This wall closes the right flank of a tracked robot's hull and carries the running gear. Datum: x = 0 midway between the axles, forward negative; z = 0 on the ground.

1. Its outer face lies 155 mm from the robot's centre plane.
2. It ends at x = −427 and 437. The belly closes it at z = 70, with R55 at both ends. The front deck lies at z = 220 as far back as x = −165; lid and rear deck lie at z = 278, to x = 385, where a cover slopes down to x = 432, z = 215.
3. Stub axles with 50 mm spigots: x = ±355, z = 140.
4. Track motor, inside, 50 mm pilot: x = 212.9, z = 123.8.
5. Flipper drive, inside: pushes 7.8 kN fore and aft on two 8 mm dowels at x = 306 and 404, z = 164.5.
6. Track rail struts, outside, M8: x = −148, 10 and 148, z = 121.
7. Electronics unit, inside, M4: x = ±76, z = 122 and 208.
8. Nose, tail and step plates, inside, held by M6 countersunk screws through the wall: nose x = −419, z = 150 and 200; tail x = 429, z = 150 and 196; step x = −157, z = 243 and 263. 5 mm dowels pin nose and tail at x = −420 and 430, z = 135 and 170.
9. Also inside: electronics tray, M5, x = −270, −165 and 110, z = 92; front flippers' angle sensor, M3, x = −308.1, z = 153 and x = −314.9, z = 167.5.
10. Also outside: track tensioner, M8, x = ±11, z = 236; its jack block, M6, x = ±14, z = 182; chain shoe, M8, x = 233.3, z = 181.7; two accessory threads, M6, x = −259 and −241, z = 181.
11. IP65, low mass, 40 a year.

The wall has to hold axles, motor and drive in line, so I mill it from one 6061 plate and bore both axle seats in it. Belly and decks screw into its edges. At 10 mm thick, an M5 thread there keeps 2.5 mm on each side. The flipper drive's dowels sit 8 mm deep, so 7.8 kN presses with 7,800 / (2 × 8 × 8) = 61 MPa, well within 6061.

A full plate would be needlessly heavy. Three bays are milled from inside down to a 3.5 mm skin, which keeps the hull closed against water. The plate stays full round the axles, the motor, the dowels and the strut screws. Bosses of 14 mm stand in the bays for the screws of an electronics unit. R10 corners let an 18 mm cutter rough the bays, and a 10 mm one finishes round the bosses. The finished wall is anodised.

The part in CadQuery (millimetres):

```python
"""Hull side right, built lying flat: X is the brief's x, Y its z (up from the ground), and Z points into the hull from the middle of the wall's thickness, 150 from the robot's centre plane."""

import cadquery as cq
from math import acos, asin, atan2, cos, degrees, dist, hypot, pi, radians, sin

BOTH = (-1, 1)
LEAD_IN = 0.5
DRIVE_FIT = 0.02


def polar(r, angle, about=(0, 0)):
    return about[0] + r * cos(radians(angle)), about[1] + r * sin(radians(angle))


def bolt_circle(d, count, start=0, about=(0, 0)):
    return [polar(d / 2, start + 360 * k / count, about) for k in range(count)]


def tangents(circles):
    """The straight runs round circles (x, y, r) taken anticlockwise; a negative r is a hollow turn."""
    runs = []
    for (x0, y0, r0), (x1, y1, r1) in zip(circles, circles[1:] + circles[:1]):
        normal = degrees(atan2(y1 - y0, x1 - x0) - acos((r0 - r1) / hypot(x1 - x0, y1 - y0)))
        runs.append((polar(r0, normal, (x0, y0)), polar(r1, normal, (x1, y1)), normal))
    return runs


def belt_centres(length, r0, r1):
    """Centre distance of two wheels in a belt or chain of that pitch length."""
    c = length / 3
    for _ in range(20):
        lean = asin((r0 - r1) / c)
        c = (length - pi * (r0 + r1) - 2 * lean * (r0 - r1)) / (2 * cos(lean))
    return c


def stations(circles, count, phase=0, inset=0):
    """Evenly spaced places (x, y, outward angle) round these circles, from the middle of the first one's arc."""
    circles = [(x, y, r - inset) for x, y, r in circles]
    runs = tangents(circles)
    legs = [(c, a0, radians((a1 - a0) % 360) * c[2], dist(p, q)) for c, (_, _, a0), (p, q, a1) in zip(circles, runs[-1:] + runs[:-1], runs)]
    total, found = sum(arc + run for _, _, arc, run in legs), []
    for k in range(count):
        s = (legs[0][2] / 2 + total * (k + phase) / count) % total
        for (x, y, r), a0, arc, run in legs:
            if s <= arc + run:
                angle = a0 + degrees(min(s, arc) / r)
                found.append((*polar(max(s - arc, 0), angle + 90, polar(r, angle, (x, y))), angle))
                break
            s -= arc + run
    return found


def outline(points, z0, z1, r=0):
    """A polygon's prism with its upright edges rounded; a third number is that corner's own radius."""
    body = cq.Workplane("XY", origin=(0, 0, z0)).polyline([p[:2] for p in points]).close().extrude(z1 - z0)
    for x, y, *own in points:
        radius = own[0] if own else r
        if radius:
            body = body.edges(cq.selectors.NearestToPointSelector((x, y, (z0 + z1) / 2))).fillet(radius)
    return body


PITCH = {4: 0.7, 5: 0.8}
CLEARANCE = {6: 6.6}
SUNK_HEAD = 2.24  # x d


def tap_depth(d, length, grip):
    """Tapped holes run four pitches past the screws' tips."""
    return length + 4 * PITCH[d] - grip


AXLE_X, AXLE_Z = 355, 140
SIDE_T = 10
NOSE_X = -427
STEP_X = -165
DECK_END_X = 385
TAIL_X = 437
KEEL_Z, KEEL_R, DECK_Z, DECK_T, TAIL_Z, TOP_Z = 70, 55, 220, 12, 215, 278
REAR_DECK_T = 8
TAIL_COVER_T = 4
TAIL_LAND = 5
SLOPE_X = TAIL_X - TAIL_LAND
SIDE_OUTLINE = [(NOSE_X, KEEL_Z, KEEL_R), (TAIL_X, KEEL_Z, KEEL_R), (TAIL_X, TAIL_Z), (SLOPE_X, TAIL_Z, 3.2), (DECK_END_X, TOP_Z),
                (STEP_X, TOP_Z), (STEP_X, DECK_Z, 6.5), (NOSE_X, DECK_Z)]
SIDE_BAYS = [  # the wall stays full where the rail's struts are screwed on
    [(-292, 104), (-157, 104), (-157, 128, 7), (-139, 128, 7), (-139, 104), (-26, 104), (-26, 262), (-143, 262), (-143, 200), (-292, 200)],
    [(26, 104), (139, 104), (139, 128, 7), (162, 128), (162, 262), (26, 262)],
    [(285, 190), (410, 190), (360, 258), (285, 258)]]
SKIN_T, BAY_R = 3.5, 10
TAIL_RUN, TAIL_RISE = SLOPE_X - DECK_END_X, TOP_Z - TAIL_Z
BELLY_T = 2
AXLES = [(end * AXLE_X, AXLE_Z) for end in BOTH]

NOSE_SCREWS = [(NOSE_X + 8, y) for y in (150, 200)]
TAIL_SCREWS = [(TAIL_X - 8, y) for y in (150, 196)]
STEP_SCREWS = [(STEP_X + 8, y) for y in (243, 263)]
HULL_DOWELS = [(x, y) for x in (NOSE_X + 7, TAIL_X - 7) for y in (135, 170)]
SIDE_SCREWS = [(x, 181) for x in (-259, -241)]  # they close two accessory threads in the right side
TRAY_Z = 78
TRAY_SCREWS = [(x, TRAY_Z + 14) for x in (-270, -165, 110)]
TRACK_CONTROLLER_LENGTH, TRACK_CONTROLLER_HEIGHT = 140, 110
UNIT_SCREWS = [(i * (TRACK_CONTROLLER_LENGTH / 2 + 6), 165 + j * (TRACK_CONTROLLER_HEIGHT / 2 - 12)) for i in BOTH for j in BOTH]

# The rear flipper's worm drive and the front flipper's sensor
WORM_MODULE, WORM_TEETH = 3, 28
WHEEL_TIP_R = WORM_MODULE * (WORM_TEETH + 2) / 2
EAR_DOWEL_D = 8
EAR_DOWELS = [(AXLE_X + i * 49, AXLE_Z + 24.5) for i in BOTH]  # two hardened dowels carry the worm's thrust into the wall
EAR_SCREWS = [(AXLE_X + i * 51, AXLE_Z + 12) for i in BOTH]
SENSOR_ANGLE = 25
SENSOR_SCREWS = [polar(i * 8, SENSOR_ANGLE + 90, polar(WHEEL_TIP_R + 3, SENSOR_ANGLE, AXLES[0])) for i in BOTH]

WHEEL_R = 116
SPOKES = 5
CARCASS = 10
LUGS = 36
RIB_D = 12
CROWN_Z = 166
CROWN_R = 1200
TRACK_PATH = [(0, CROWN_Z - CROWN_R, CROWN_R), (-AXLE_X, 0, WHEEL_R), (AXLE_X, 0, WHEEL_R)]  # the inner face
RIB_STATIONS = stations(TRACK_PATH, 2 * LUGS, 0.5, -CARCASS / 2)
NOTCH_ANGLE = max(RIB_STATIONS)[2] % 360
HORN_HEIGHT = 16
AXLE_SPIGOT = 50
AXLE_SCREWS = [spot for axle in AXLES for spot in bolt_circle(66, 6, 30, axle)]

CHAIN_PITCH = 9.525
CHAIN_LINKS = 66
CHAIN_TEETH = (51, 17)
CHAIN_R = [n * CHAIN_PITCH / 2 / pi for n in CHAIN_TEETH]
CHAIN_CENTRES = belt_centres(CHAIN_LINKS * CHAIN_PITCH, *CHAIN_R)
CHAIN_STEP = 360 / CHAIN_TEETH[0] / SPOKES
CHAIN_INDEX = round((6 - NOTCH_ANGLE) / CHAIN_STEP)
CHAIN_ANGLE = 180 + NOTCH_ANGLE + CHAIN_INDEX * CHAIN_STEP  # from the rear axle to the motor
TRACK_MOTOR_AT = polar(CHAIN_CENTRES, CHAIN_ANGLE, AXLES[1])
TRACK_MOTOR_PILOT = 50
TRACK_MOTOR_SCREWS = bolt_circle(70, 4, CHAIN_ANGLE + 45, TRACK_MOTOR_AT)
CHAIN_PLATE = 4.1
CHAIN_PATH = [(0, 0, CHAIN_R[0]), (CHAIN_CENTRES, 0, CHAIN_R[1])]
CHAIN_SHOE = (-12, -17, 26, 21)  # its four faces lie at four distances from its screw: it is turned on as the chain wears
CHAIN_SHOE_ANGLE = CHAIN_ANGLE - tangents(CHAIN_PATH)[1][2]
CHAIN_SHOE_SCREW = polar(45, CHAIN_SHOE_ANGLE - 90, polar(CHAIN_R[1] + CHAIN_PLATE - CHAIN_SHOE[0], CHAIN_SHOE_ANGLE, TRACK_MOTOR_AT))

SPINE_TOP = 28
STRUT_SCREWS = [(x, AXLE_Z + RIB_D / 2 - WHEEL_R + SPINE_TOP + 63) for x in (-148, 10, 148)]
SHOE_T = 18
SHOE_Z = AXLE_Z + CROWN_Z - HORN_HEIGHT - SHOE_T
TENSIONER_DROP = 78
TENSIONER_TRAVEL = (-6, 32)
TENSIONER_SCREWS = [(x, SHOE_Z - 36) for x in (-11, 11)]
JACK_T = 12
JACK_BLOCK_SCREWS = [(x, SHOE_Z + TENSIONER_TRAVEL[0] - TENSIONER_DROP - JACK_T / 2) for x in (-14, 14)]

# The wall, with bosses left standing in its bays
plate = outline(SIDE_OUTLINE, -SIDE_T / 2, SIDE_T / 2)
floor = SKIN_T - SIDE_T / 2
bosses = cq.Workplane("XY", origin=(0, 0, floor)).pushPoints(UNIT_SCREWS).circle(7).extrude(SIDE_T - SKIN_T)
(x0, y0), (x1, _) = SIDE_SCREWS
bosses = bosses.union(cq.Workplane("XY", origin=((x0 + x1) / 2, y0, floor)).slot2D(x1 - x0 + 14, 14).extrude(SIDE_T - SKIN_T))
for bay in SIDE_BAYS:
    plate = plate.cut(outline(bay, floor, SIDE_T / 2, BAY_R).cut(bosses))

# Axle seats and countersunk screws, from the outer face; this plane's own x is the part's Y
outer = cq.Workplane("YX", origin=(0, 0, -SIDE_T / 2))
plate = (
    plate.copyWorkplane(outer)
    .pushPoints([(y, x) for x, y in AXLES])
    .cskHole(AXLE_SPIGOT, AXLE_SPIGOT + 2 * LEAD_IN, 90)
    .copyWorkplane(outer)
    .pushPoints([(y, x) for x, y in NOSE_SCREWS + TAIL_SCREWS + STEP_SCREWS + TRACK_MOTOR_SCREWS])
    .cskHole(CLEARANCE[6], SUNK_HEAD * 6, 90)
)

# Plain and tapped holes through the wall
inner = cq.Workplane("XY", origin=(0, 0, SIDE_T / 2))
for d, spots in [
    (TRACK_MOTOR_PILOT, [TRACK_MOTOR_AT]),
    (EAR_DOWEL_D - DRIVE_FIT, EAR_DOWELS),
    (3, SENSOR_SCREWS),
    (4, UNIT_SCREWS),
    (5, HULL_DOWELS + TRAY_SCREWS),
    (6, SIDE_SCREWS + AXLE_SCREWS + EAR_SCREWS + JACK_BLOCK_SCREWS),
    (8, STRUT_SCREWS + TENSIONER_SCREWS + [CHAIN_SHOE_SCREW]),
]:
    plate = plate.copyWorkplane(inner).pushPoints(spots).hole(d)

# Tapped holes in the wall's edges: belly, deck, rear deck and tail cover
slope = cq.Plane(
    origin=((SLOPE_X + DECK_END_X) / 2, (TAIL_Z + TOP_Z) / 2, 0),
    xDir=(0, 0, 1),
    normal=(TAIL_RISE, TAIL_RUN, 0),
)
plate = (
    plate.copyWorkplane(cq.Workplane("XZ", origin=(0, KEEL_Z, 0)))
    .pushPoints([(x, 0) for x in range(-320, 321, 128)])
    .hole(5, tap_depth(5, 12, BELLY_T))
    .copyWorkplane(cq.Workplane("ZX", origin=(0, DECK_Z, 0)))
    .pushPoints([(0, x) for x in (-390, -325, -260, -195)])
    .hole(5, tap_depth(5, 25, DECK_T))
    .copyWorkplane(cq.Workplane("ZX", origin=(0, TOP_Z, 0)))
    .pushPoints([(0, x) for x in (235, 278, 375)])
    .hole(5, tap_depth(5, 20, REAR_DECK_T))
    .copyWorkplane(cq.Workplane(slope))
    .pushPoints([(0, y) for y in (-20, 20)])
    .hole(4, tap_depth(4, 12, TAIL_COVER_T))
)

result = plate
```
